Four of these parts hold an air cylinder together and fix it to the head of a welding clamp. The datum is the head's flange face, and distances run rearward from it.

- In the flange: M8 threads, 14 mm deep, drilled to 17 mm, on a 56 mm square about the cylinder's axis.
- Behind it: two end blocks with 8.5 mm through holes, and between them a tube of 70 mm outside diameter on the same axis. The last block ends at 200 mm.
- There, a 1.6 mm washer and an M8 lock nut, 9.2 mm high, go on each part.
- Air at up to 6 bar on a 63 mm piston pulls the joint apart with 1.87 kN, at every stroke.
- The parts are in plain view in a weld shop and must not rust quickly.
- 8,000 a year.

Each rod takes a quarter of the load, 470 N. On an M8 thread's 36.6 mm² that is 13 MPa, so strength is no issue, and C45 leaves plenty for tightening the joint well above the air load.

Space sets the upper limit. The rods' centres lie 39.6 mm from the axis, so an 8 mm rod passes the tube with 0.6 mm to spare. I keep the full 8 mm from end to end: bright bar needs no turning along its length, only a thread at each end.

The length is 225 mm. Of this, 12 mm screws into the flange, 2 mm short of the thread's end, so the rod does not jam on the run-out. No shoulder stops it there, and the lock nut tends to turn it further in, so threadlocker in the flange holds it and must have set before the nut goes on. Another 13 mm stands out behind, where washer and nut take 10.8 mm and the lock nut's insert is fully engaged.

Chamfers of 0.9 mm start the threads. Blackening does not fill them, but alone it hardly slows rust: the rods are oiled after it, and the black layer holds the oil. The front thread is degreased again before it goes into the flange, since threadlocker grips poorly on oil.

The part in CadQuery (millimetres):

```python
"""Tie rod. Its rear end lies at z = 0, 213 mm behind the flange's face, and z points toward the head.

TUBE_X and REAR_X are measured from the flange's face, negative to the rear."""

import cadquery as cq

M8 = (8, 1.25, 6.8)
REAR_LEN = 38
FRONT_LEN = 46
TUBE_LEN = 116
TIE_IN = 12
TIE_OUT = 13
TIE_LEAD = 0.9
TUBE_X = -FRONT_LEN - TUBE_LEN
REAR_X = TUBE_X - REAR_LEN
TIE_LEN = TIE_OUT - REAR_X + TIE_IN

result = (
    cq.Workplane("XY")
    .circle(M8[0] / 2)
    .extrude(TIE_LEN)
    .edges("%CIRCLE")
    .chamfer(TIE_LEAD)
)
```
